The axis on which a robot arm swings forward runs in this bracket, on the front of a pole clamp. Datum: middle of the axis; x along it, y toward the clamp, z up.

- Bearings: two, 30 × 42 × 7 mm, outer faces at x = ±50.
- Between them a rotor fills x = −36.5 to 18 and sweeps a 27 mm radius toward the clamp; a link beside it reaches x = 31.
- Clamp: flat face at y = 52, with M3 nuts at x = ±15, z = −4 and 19, and tapered sockets (4.6 mm at the mouth, 2.8 deep) at x = 0, z = ±22.
- The bolts' heads bear on a pad 44 mm wide, from y = 39 to 43.
- A servo bracket occupies the clamp's face from z = 28.3 upward.
- Load: 490 N from the link at x = 22, square to the axis, either way.
- Indoors, 10 to 30 °C. 60 a year.

Two bearings with a rotor between them call for a U. I print it in PLA on its edge, so that the layers run round the U and no layer joint crosses the roots of the cheeks.

Each cheek is 12 mm thick: 7 for the bearing and 5 for a shoulder with a 38 mm bore behind it. The cheek's 28 mm radius leaves 7 mm of wall round the seat and stays under the servo bracket. The seats are milled to 41.94 mm for a press fit.

The link sits off centre, so the nearer bearing takes 490 × 68.5 / 93 = 361 N. Over the 40 mm to the back wall that bends a 12 × 56 section with 14.4 N m, about 2.3 MPa.

The back wall is 12 mm thick. A 3 mm recess, 44.6 wide, takes the pad and leaves 9 mm under it. This is the most heavily stressed place: when the link pulls straight away from the clamp, the nearer cheek bends the wall about the bolts, 31.5 mm away, with 361 × 0.0315 = 11.4 N m. Less two 3.4 mm holes the section is 49.2 × 9, which gives about 17 MPa, a third of the 50 MPa or so that printed PLA bears along its layers. Inner corners have a 6 mm radius. Two printed tapered dowels enter the clamp's sockets, so the bolts needn't locate the bracket.

The part in CadQuery (millimetres):

```python
"""Cradle."""

import cadquery as cq

M3_CLEAR = 3.4
WIDE = 7
NECK_RACE = 42
NECK_SEAT = NECK_RACE - 0.06
LEAD_IN, GAP = 0.5, 0.3
DOWEL_D, DOWEL_TIP, DOWEL_H = 4.4, 3.6, 2.5  # printed tapered dowels locate the screwed joints
CLAMP_Y = 52
CRADLE_W, CHEEK_T, CHEEK_R, CRADLE_BACK = 100, 12, 28, 40
PAD_W = 44
PAD_Y = (39, 43)

CRADLE_SCREWS = [(x, z) for x in (-15, 15) for z in (-4, 19)]
CRADLE_DOWELS = [(0, CLAMP_Y, z) for z in (-22, 22)]

out, inner = CRADLE_W / 2, CRADLE_W / 2 - CHEEK_T


def block(x, y, z):
    return cq.Workplane("XY").box(x[1] - x[0], y[1] - y[0], z[1] - z[0], centered=False).translate((x[0], y[0], z[0]))


opening = (
    block((-inner, inner), (-CHEEK_R - 2, CRADLE_BACK), (-CHEEK_R - 2, CHEEK_R + 2))
    .edges("|Z and >Y").fillet(6)
)
cheeks = (
    cq.Workplane("YZ")
    .center((CLAMP_Y + CHEEK_R) / 2, 0)
    .slot2D(CLAMP_Y + 3 * CHEEK_R, 2 * CHEEK_R)
    .extrude(out, both=True)
)
cradle = (
    block((-out, out), (-CHEEK_R - 1, CLAMP_Y), (-CHEEK_R - 1, CHEEK_R + 1))
    .edges("|Z and >Y").fillet(16)
    .cut(opening)
    .intersect(cheeks)
)

# 6806 bearings
seat = (
    cq.Workplane("XY")
    .polyline([
        (out, 0),
        (out, NECK_SEAT / 2 + LEAD_IN),
        (out - LEAD_IN, NECK_SEAT / 2),
        (out - WIDE, NECK_SEAT / 2),
        (out - WIDE, 38 / 2),
        (out - WIDE - 6, 38 / 2),
        (out - WIDE - 6, 0),
    ])
    .close()
    .revolve(360, (0, 0), (1, 0))
)
cradle = cradle.cut(seat).cut(seat.mirror("YZ"))

cradle = cradle.cut(block((-PAD_W / 2 - GAP, PAD_W / 2 + GAP), PAD_Y, (-CHEEK_R, CHEEK_R)))

screws = (
    cq.Workplane("XZ", origin=(0, PAD_Y[0] + 1, 0))
    .pushPoints(CRADLE_SCREWS)
    .circle(M3_CLEAR / 2)
    .extrude(-(CLAMP_Y - PAD_Y[0] + 1))
)
cradle = cradle.cut(screws)

for at in CRADLE_DOWELS:
    dowel = cq.Solid.makeCone(DOWEL_D / 2, DOWEL_TIP / 2, DOWEL_H, cq.Vector(*at), cq.Vector(0, 1, 0))
    cradle = cradle.union(cq.Workplane(obj=dowel))

result = cradle
```
